This is the outer shell of a 2.5 kg quadcopter, 300 a year, which shields the electronics in crashes, lets cooling air through and must not screen radio. From the ground under the aircraft's middle, x aft, it is screwed to M3 posts with seats at (−74, ±16.5, 83), (25, ±22.5, 89) and (85, ±12, 81), and covers boards 45 mm square at x = 2 up to z = 87. Arms 12 mm wide leave at z = 56 to 62 at 60° to the centre line; a 19 mm camera pivots at (−62, 0, 71.5) and looks forward, up to 60° upward; propellers 178 mm across turn above z = 84 round (−93, ±113) and (93, ±121). It also flanks a 58 mm wide battery at z = 2 to 39, whose 20 mm strap comes out sideways at x = 3.5, with payload straps between; the antenna's lead rises at x = 90 into a mount 34 mm wide, which stands on the shell at z = 84 from x = 79 aft and shares the tail screws, and a USB plug enters from the right at z = 80.

Carbon or metal would screen the aerials, and powder printing is dear for a shell this size. It is moulded in PA6-GF30 with a 1.5 mm wall.

It is about 188 mm long and 72 mm wide over two skirts that run down beside the battery to z = 6. The skirts leave room inside for the payload straps, and the battery strap comes out through a window in each. They flare by 1° so that the piece leaves a plain two-part mould, and their front edges lean 3° where the halves shut.

Strap windows, the 43 mm long slots below them, gills, USB opening and rear-arm notches face sideways. A router cuts them after moulding, which saves slides in the tool.

The nose is split by a 17.6 mm wide notch that opens the camera's view upward, and leaves a horn each side. With the plain shell alone, each horn would hang at x = −80 on a neck 3 mm high and about 5 mm² in section, which 10 to 20 N at the tip would snap. So each edge of the notch has a solid rib 3 mm wide, which rises from the horn at x = −88 to z = 91 at x = −80 and runs into the roof at x = −70. That makes the neck 8 mm high and over ten times as strong in bending: it bears 100 to 200 N at the tip, four to eight times the aircraft's weight. This guards the lens when the aircraft tips on to its nose, but a crash at speed can still snap a horn. The corner under the neck has a radius of 1.5 mm, as a crack would start from a sharp one. Six M3 screws hold the shell: on ears at the nose, on bosses in the middle and on a 3 mm deck at the tail, which is notched for the antenna's lead. Air leaves by a roof vent.

CAD program (FreeCAD, mm):

```python
"""Canopy."""

import math

import FreeCAD as App
import Part
from FreeCAD import Vector

MOULDED_HOLE = 3.4
STRAP_T, BATTERY_H, PAD_T, TRAY_T, SPACER_H, PLATE_T, ARM_T, CLAMP_T = 2, 37, 3, 3, 10, 2, 6, 2
PAD_SQUEEZE = 1  # the strap draws the pack into its sponge pad with about 100 N
Z_PAD = STRAP_T + BATTERY_H
Z_TRAY = Z_PAD + PAD_T - PAD_SQUEEZE
Z_SPACER = Z_TRAY + TRAY_T
Z_PLATE = Z_SPACER + SPACER_H
Z_ARM = Z_PLATE + PLATE_T
Z_MOTOR = Z_ARM + ARM_T
Z_DECK = Z_MOTOR + CLAMP_T
STANDOFF_H = 25
NOSE_POST, MID_POST, TAIL_POST = (-74, 16.5), (25, 22.5), (85, 12)
Z_POST = Z_ARM + STANDOFF_H
Z_MID_POST = Z_DECK + STANDOFF_H
BRACE_T = 2
Z_BRACE_TOP = Z_POST + BRACE_T
CANOPY_ROWS = [(-100, 66, 11.5, 64, 13.2, 57, 13.6, 14.8), (-92, 77.5, 11.5, 75, 13.6, 66, 14.1, 15.3), (-84, 85, 11.5, 82, 14, 73, 14.6, 15.9),
               (-76, 91.5, 11.5, 87.5, 14.8, 78, 16, 17.4), (-61, 100, 12, 95.5, 18, 85, 20.5, 22.5), (-45, 106.5, 13.5, 103, 23.5, 93.5, 28, 30),
               (-26, 110.5, 15.5, 108, 23.5, 89, 33, 35), (2, 113, 18, 111, 24.5, 86, 35, 36.4), (22, 111.5, 17.5, 109.5, 27, 89, 35, 36.4),
               (38, 106.5, 15, 104.5, 25, 91, 30, 35.4), (53, 101, 12.5, 99.5, 20, 93.5, 20.6, 28), (68, 98.5, 12.5, 97, 18, 92, 18.5, 21), (87, 96, 13, 94, 17, 89, 17.4, 18.8)]
CANOPY_WALL, RIDGE_BEVEL, FLANK_LEVELS, SECTION_STEP = 1.5, 1.5, (0.8, 0.55, -0.05), 7
CANOPY_DRAFT = 1  # the skirts flare down to the hem
SHUT_OFF = 3  # the lean of the skirts' front edges, where the mould's halves meet
SKIRT_X, SKIRT_TOP, HEM_Z = -27, 75, 6
HEM_X = SKIRT_X + (SKIRT_TOP - HEM_Z) * math.tan(math.radians(SHUT_OFF))
CREASE_BLEND, CANOPY_FILLET = 1, 0.8  # inside, each shoulder blends this far into its flank; the corners of the tail step are rounded
STRAKE_ROWS = [(43, 20.9, 94.6, 0.6), (52, 18.4, 94.6, 1.5), (64, 16.6, 93.5, 1.7), (77, 15.3, 92.2, 1.4)]  # the rib on each rear shoulder: x, y, z, height
CANOPY_EDGE = [(-115, 70, 0), (-89, 63.5, 2), (-80.5, 75, 4), (-80, 83, 1.5), (-56, 83, 20), (-38, 92, 9), (SKIRT_X, SKIRT_TOP, 25), (HEM_X, HEM_Z, 3),
               (39, HEM_Z, 6), (42, 34, 40), (33, 55, 10), (35.5, 79.3, 3.2), (62, 63.5, 20), (86, 62, 2), (86.8, 81, 0), (105, 81, 0)]  # x, z, corner radius
CANOPY_REACH = 55  # cuts run this far, to clear the shell
NOTCH_W, NOTCH_X, NOTCH_THROAT_X, NOTCH_MOUTH_W = 17.6, -66.5, -84, 21
CREST_W, NOSE_CREST = 25.8, [(-90, 70), (-80, 91), (-76, 91), (-68, 88.5), (-68, 70)]  # x, z; beside the notch it leaves ribs 3 wide, which make the horns' necks 8 high
EAR_D, EAR_T, BOSS_D, BOSS_FLOOR, HEAD_ROOM_D = 9, 2, 9, 2, 6.4
VENT_X, VENT_L, VENT_W, VENT_LIP_Z, VENT_LIP_H = 47, 10, 13, 103.5, 5
GILLS, GILL_W = [((-19, 92), (-4, 102)), ((-2, 96.5), (6, 103)), ((46, 77), (67, 77.5))], 1.5
STRAP_WINDOW, SIGHT_SLOT = (6, 56, 27, 29, 5), (7.5, 21, 43, 12, 5)  # x, z, length, height, corner radius
TAIL_DECK_X, TAIL_DECK_T, TAIL_DECK_END, COAX_NOTCH_W = 79, 3, 89, 11
COAX_NOTCH_L = 18
Z_TAIL_DECK = Z_POST + TAIL_DECK_T
ANTENNA_X = 90.5
STACK_X = 2
BOARD_T = 1.6
GROMMET_FOOT = 2.5
GROMMET_H = 7.5
HEAT_BAR_T = 3
Z_GROMMET = Z_DECK + HEAT_BAR_T
Z_ESC = Z_GROMMET + GROMMET_FOOT
Z_FC = Z_ESC + GROMMET_H
USB_PORT = (STACK_X, Z_FC + BOARD_T + 1.7, 14, 8, 3.5)  # in the right flank, for a USB-C plug


def both_sides(*points):
    return [(x, side * y) for x, y in points for side in (-1, 1)]


def outline(corners):
    """A face through the corners, rounded by their third number."""
    points = [Vector(c[0], c[1], 0) for c in corners]
    bends = []
    for k, (x, y, *own) in enumerate(corners):
        p = points[k]
        r = own[0] if own else 0
        if not r:
            bends.append((p,))
            continue
        back = (points[k - 1] - p).normalize()
        ahead = (points[(k + 1) % len(points)] - p).normalize()
        half = back.getAngle(ahead) / 2
        run = r / math.tan(half)
        middle = p + (back + ahead).normalize() * (r / math.sin(half) - r)
        bends.append((p + back * run, middle, p + ahead * run))
    edges = []
    for k, bend in enumerate(bends):
        edges.append(Part.LineSegment(bends[k - 1][-1], bend[0]).toShape())
        if len(bend) > 1:
            edges.append(Part.Arc(*bend).toShape())
    return Part.Face(Part.Wire(edges))


def symmetric(half):
    return [*half, *[(x, -y, *r) for x, y, *r in reversed(half)]]


def rectangle(x, length, width, radius=0):
    """Clockwise corners, centred on (x, 0)."""
    return symmetric([(x - length / 2, width / 2, radius), (x + length / 2, width / 2, radius)])


def slot(a, b, width):
    """A face with round ends centred on a and b."""
    a, b = Vector(a[0], a[1], 0), Vector(b[0], b[1], 0)
    along = (b - a).normalize() * (width / 2)
    side = Vector(-along.y, along.x, 0)
    return Part.Face(Part.Wire([
        Part.LineSegment(a + side, b + side).toShape(),
        Part.Arc(b + side, b + along, b - side).toShape(),
        Part.LineSegment(b - side, a - side).toShape(),
        Part.Arc(a - side, a - along, a + side).toShape(),
    ]))


def grown(corners, distance):
    """The clockwise corners of the outline that lies this far outside."""
    points = [Vector(c[0], c[1], 0) for c in corners]
    moved = []
    for k, (x, y, *own) in enumerate(corners):
        u = (points[k] - points[k - 1]).normalize()
        v = (points[(k + 1) % len(points)] - points[k]).normalize()
        share = distance / (1 + u.dot(v))
        r = own[0] if own else 0
        moved.append((x - (u.y + v.y) * share, y + (u.x + v.x) * share, r + distance if r else 0))
    return moved


def tapered(corners, z, height, taper):
    """A prism standing on z, whose sides lean inwards by the taper."""
    top = grown(corners, -height * math.tan(math.radians(taper)))
    return Part.makeLoft([outline(corners).OuterWire.translated(Vector(0, 0, z)),
                          outline(top).OuterWire.translated(Vector(0, 0, z + height))], True, True)


def flared(x, y, z, radius):
    """A round cut or boss that widens upwards with the draft."""
    spread = CANOPY_REACH * math.tan(math.radians(CANOPY_DRAFT))
    return Part.makeCone(radius, radius + spread, CANOPY_REACH, Vector(x, y, z))


def sideways(face, start=-CANOPY_REACH):
    """The face stood up in the XZ plane and run across the shell from y = start."""
    upright = face.rotated(Vector(0, 0, 0), Vector(1, 0, 0), 90)
    return upright.translated(Vector(0, start, 0)).extrude(Vector(0, CANOPY_REACH - start, 0))


def canopy_row(x):
    """The section's sizes at x, on curves through the rows that never overshoot them."""
    rows = CANOPY_ROWS
    rates = [[(v - u) / (b[0] - a[0]) for u, v in zip(a, b)] for a, b in zip(rows, rows[1:])]
    slopes = [rates[0], *([2 * p * q / (p + q) if p * q > 0 else 0 for p, q in zip(a, b)] for a, b in zip(rates, rates[1:])), rates[-1]]
    k = max(0, min(sum(row[0] <= x for row in rows) - 1, len(rows) - 2))
    h = rows[k + 1][0] - rows[k][0]
    t = (x - rows[k][0]) / h
    return [(1 + 2 * t) * (1 - t) ** 2 * a + t * (1 - t) ** 2 * h * p + t * t * (3 - 2 * t) * b + t * t * (t - 1) * h * q
            for a, b, p, q in zip(rows[k], rows[k + 1], slopes[k], slopes[k + 1])]


def canopy_points(x):
    _, crown, ridge_y, ridge_z, chine_y, chine_z, knee, hem = canopy_row(x)
    belly = hem - chine_z * (FLANK_LEVELS[1] - FLANK_LEVELS[2]) * math.tan(math.radians(CANOPY_DRAFT))
    return [Vector(x, 0, crown), Vector(x, ridge_y, ridge_z), Vector(x, chine_y, chine_z), *[Vector(x, y, chine_z * f) for y, f in zip((knee, belly, hem), FLANK_LEVELS)]]


def bezier_rest(poles, share):
    """The poles of a Bezier curve from that share of its run to its end."""
    if len(poles) == 1:
        return poles
    return [*bezier_rest([a + (b - a) * share for a, b in zip(poles, poles[1:])], share), poles[-1]]


def curve_edge(poles):
    """A line through two poles, or a Bezier curve on more."""
    if len(poles) == 2:
        return Part.LineSegment(*poles).toShape()
    curve = Part.BezierCurve()
    curve.setPoles(list(poles))
    return curve.toShape()


def canopy_section(x, wall):
    """Crowned roof, bevelled ridges, flat shoulders and curved flanks; with wall, the room inside."""
    points = canopy_points(x)
    if wall:
        across = [Vector(0, -(b - a).z, (b - a).y).normalize() for a, b in zip(points, points[1:])]
        normals = [Vector(0, 0, 1), *[(a + b) * (1 / (1 + a.dot(b))) for a, b in zip(across, across[1:])], across[-1]]
        drift = [b - a for a, b in zip(canopy_points(x - 0.5), canopy_points(x + 0.5))]
        points = [p - n * (wall * math.hypot(1, d.dot(Vector(n).normalize()))) for p, n, d in zip(points, normals, drift)]
        points[-1] = points[-1] - Vector(0, 0, 1)
    crown, ridge, *flank = points
    peak = Vector(x, 0, 2 * crown.z - ridge.z)
    a, b = (ridge + (p - ridge).normalize() * (RIDGE_BEVEL + wall / 3) for p in (peak, flank[0]))
    flip = lambda p: Vector(p.x, -p.y, p.z)
    half = [(a, b), (b, flank[0]), flank]
    if wall:
        chine, below = flank[0], bezier_rest(flank, CREASE_BLEND / 3 / (flank[1] - flank[0]).Length)
        above = chine + (b - chine).normalize() * CREASE_BLEND
        half = [(a, ridge, b), (b, above), (above, chine, below[0]), below]
    curves = [(flip(a), Vector(x, 0, 2 * crown.z - a.z), a), *half, (flank[-1], flip(flank[-1])), *[[flip(p) for p in reversed(curve)] for curve in reversed(half)]]
    return Part.Wire([curve_edge(curve) for curve in curves])


def canopy_loft(wall):
    start, end = CANOPY_ROWS[0][0] - wall / 2, CANOPY_ROWS[-1][0] + wall / 2
    count = round((end - start) / SECTION_STEP)
    return Part.makeLoft([canopy_section(start + (end - start) * k / count, wall) for k in range(count + 1)], True, False, False, 8)


def strake_section(x, y, z, h, side):
    """A hump on the shoulder, whose outer face still has draft."""
    inner, peak, outer = (Vector(x, side * (y + out * h), z + rise * h) for out, rise in ((-2, 0), (0.8, 2.6), (0.9, -1)))
    return Part.Wire([curve_edge((inner, peak, outer)), curve_edge((outer, inner))])


def tail_step(x, z, corner):
    """The step down to the tail deck."""
    lean = CANOPY_REACH * math.tan(math.radians(CANOPY_DRAFT))
    return sideways(outline([(x, z, corner), (x + CANOPY_REACH, z), (x + CANOPY_REACH, z + CANOPY_REACH), (x - lean, z + CANOPY_REACH)]))


def nose_crest():
    """A crest across the nose, which the notch splits into a rib along each of its edges."""
    block = tapered(rectangle(NOSE_POST[0], CANOPY_REACH, CREST_W), Z_MOTOR, CANOPY_REACH, CANOPY_DRAFT)
    return block.common(sideways(outline(NOSE_CREST)))


def canopy_outside():
    """The solid outer form, with all that is sunk into it from above."""
    form = canopy_loft(0)
    for side in (-1, 1):
        form = form.fuse(Part.makeLoft([strake_section(*row, side) for row in STRAKE_ROWS], True, False, False, 8))
    lip = rectangle(VENT_X + 1.5, VENT_L + 3, VENT_W + 3.4, 2.5)
    form = form.fuse(tapered(lip, VENT_LIP_Z - VENT_LIP_H, VENT_LIP_H, 4))  # the vent's raised lip
    form = form.cut(tail_step(TAIL_DECK_X, Z_TAIL_DECK, CANOPY_FILLET))
    ears = slot((NOSE_POST[0], -NOSE_POST[1]), NOSE_POST, EAR_D).translated(Vector(0, 0, Z_BRACE_TOP))
    form = form.fuse(ears.extrude(Vector(0, 0, EAR_T)))  # ears on the nose standoffs
    form = form.fuse(nose_crest())
    for x, y in both_sides(TAIL_POST):
        form = form.fuse(Part.makeCylinder(TAIL_DECK_END - TAIL_POST[0], TAIL_DECK_T, Vector(x, y, Z_POST)))
    notch = symmetric([(CANOPY_ROWS[0][0] - 5, NOTCH_MOUTH_W / 2, 0), (NOTCH_THROAT_X, NOTCH_W / 2, 0), (NOTCH_X, NOTCH_W / 2, NOTCH_W / 2 - 1)])
    form = form.cut(tapered(notch, Z_MOTOR, CANOPY_REACH, -CANOPY_DRAFT))
    form = form.cut(tapered(rectangle(VENT_X, VENT_L, VENT_W, 1.5), VENT_LIP_Z - VENT_LIP_H - 1, CANOPY_REACH, -CANOPY_DRAFT))
    reach = (COAX_NOTCH_L - COAX_NOTCH_W) / 2
    coax = slot((ANTENNA_X - reach, 0), (ANTENNA_X + reach, 0), COAX_NOTCH_W).translated(Vector(0, 0, Z_POST - 1))
    form = form.cut(coax.extrude(Vector(0, 0, TAIL_DECK_T + 2)))
    for post, foot, seat in ((NOSE_POST, Z_BRACE_TOP, Z_BRACE_TOP + EAR_T), (MID_POST, Z_MID_POST, Z_MID_POST + BOSS_FLOOR), (TAIL_POST, Z_POST, Z_TAIL_DECK)):
        for x, y in both_sides(post):
            form = form.cut(Part.makeCylinder(MOULDED_HOLE / 2, seat - foot + 2, Vector(x, y, foot - 1)))
            if post != TAIL_POST:
                form = form.cut(flared(x, y, seat, HEAD_ROOM_D / 2))
    return form


def canopy_room():
    room = canopy_loft(CANOPY_WALL).cut(tail_step(TAIL_DECK_X - CANOPY_WALL, Z_POST, CANOPY_FILLET + CANOPY_WALL))
    corners = [e for e in room.Edges if not isinstance(e.Curve, (Part.Line, Part.LineSegment))
               and e.BoundBox.XMin > TAIL_DECK_X - 2 * CANOPY_WALL and e.CenterOfMass.z > Z_POST - 0.1]
    room = room.makeFillet(CANOPY_FILLET, corners)
    for x, y in both_sides(MID_POST):
        room = room.cut(flared(x, y, Z_MID_POST, BOSS_D / 2))  # bosses on the middle standoffs
    return room


def canopy_below(edge):
    """All that lies under the lower edge, seen from the side."""
    return outline([*edge, (edge[-1][0], -10, 0), (edge[0][0], -10, 0)])


def window(x, z, length, height, radius):
    """A rounded opening, seen from the side."""
    return outline(rectangle(x, length, height, radius)).translated(Vector(0, z, 0))


canopy = canopy_outside().cut(canopy_room())
canopy = canopy.cut(sideways(canopy_below(CANOPY_EDGE)))
for opening in (STRAP_WINDOW, SIGHT_SLOT):
    canopy = canopy.cut(sideways(window(*opening)))
for a, b in GILLS:
    canopy = canopy.cut(sideways(slot(a, b, GILL_W)))
canopy = canopy.cut(sideways(window(*USB_PORT), 0))

result = canopy.removeSplitter()
Part.show(result)
```
